- Task: one of a pair of links that carry the foot end of a wheelchair's leg-rest channel on its beam.
- Pivot centres are 133.4 mm apart. Both journals are 10 mm and run in pressed bushes of 12 mm outside diameter.
- Sideways from the middle plane, a bush flange ends at 21.5 mm on the beam's side and the channel's wall stands at 39.5 mm. A flanged bush fills what the link leaves free there.
- At the channel's pivot, the channel's floor is 13.5 mm away.
- The link turns through 107 degrees while the leg rest rises.
- Load: 2,900 N of push or pull in a leg spasm, with the leg rest lowered.
- Splash water and road dirt; 4,000 a year, with little money for tooling.

A straight two-force link needs no shape beyond two eyes and a bar, so I laser-cut it from S355 plate and ream the eyes. No tool has to be paid for.

The thickness of 12 mm comes from the bushes: over 10 × 12 mm the load presses with 24 MPa. It also leaves 6 mm toward the channel's wall for the bush flange that guides the link sideways.

Ends and body are 19 mm wide. That puts 3.5 mm of steel round each 12 mm bore and leaves 4 mm to the channel's floor. Beside a bore the section is 7 × 12 = 84 mm², so 2,900 N gives 35 MPa. The link is stiff rather than highly stressed.

Powder coat covers all but the bores.

The model, in FreeCAD:

```python
"""Foot link. The origin is the centre of the beam's pivot, in the face that lies 21.5 mm from the middle plane;
x points to the channel's pivot, z away from the middle plane."""

import math
import FreeCAD as App
import Part
from FreeCAD import Vector

HINGE_Z = 23
BEAM_TILT = 4
FOOT_PIVOT = (-377, 0)
JOURNAL = 10
BUSH_WALL = 1
BUSH_SEAT = JOURNAL + 2 * BUSH_WALL
THICK_T = 12
LINK_R = 9.5
CHANNEL_X = -21
CHANNEL_Z = 8
SLOT_Z = 16.5
LINK_PIVOT = -224
CALF_Z = CHANNEL_Z + SLOT_Z


def less(a, b):
    return (a[0] - b[0], a[1] - b[1], *a[2:])


def on_beam(x):
    """Where the channel's pivot at x lies from the beam's hinge: along the beam, and square to it."""
    p = App.Rotation(Vector(0, 0, 1), BEAM_TILT).multVec(Vector(CHANNEL_X + x, CALF_Z - HINGE_Z, 0))
    return (p.x, p.y)


LINK_TAIL = less(on_beam(LINK_PIVOT), FOOT_PIVOT)

length = math.hypot(*LINK_TAIL)
outline = Part.Wire([
    Part.LineSegment(Vector(0, -LINK_R, 0), Vector(length, -LINK_R, 0)).toShape(),
    Part.Arc(Vector(length, -LINK_R, 0), Vector(length + LINK_R, 0, 0), Vector(length, LINK_R, 0)).toShape(),
    Part.LineSegment(Vector(length, LINK_R, 0), Vector(0, LINK_R, 0)).toShape(),
    Part.Arc(Vector(0, LINK_R, 0), Vector(-LINK_R, 0, 0), Vector(0, -LINK_R, 0)).toShape(),
])
link = Part.Face(outline).extrude(Vector(0, 0, THICK_T))
for x in (0, length):
    link = link.cut(Part.makeCylinder(BUSH_SEAT / 2, THICK_T, Vector(x, 0, 0)))

result = link
Part.show(result)
```
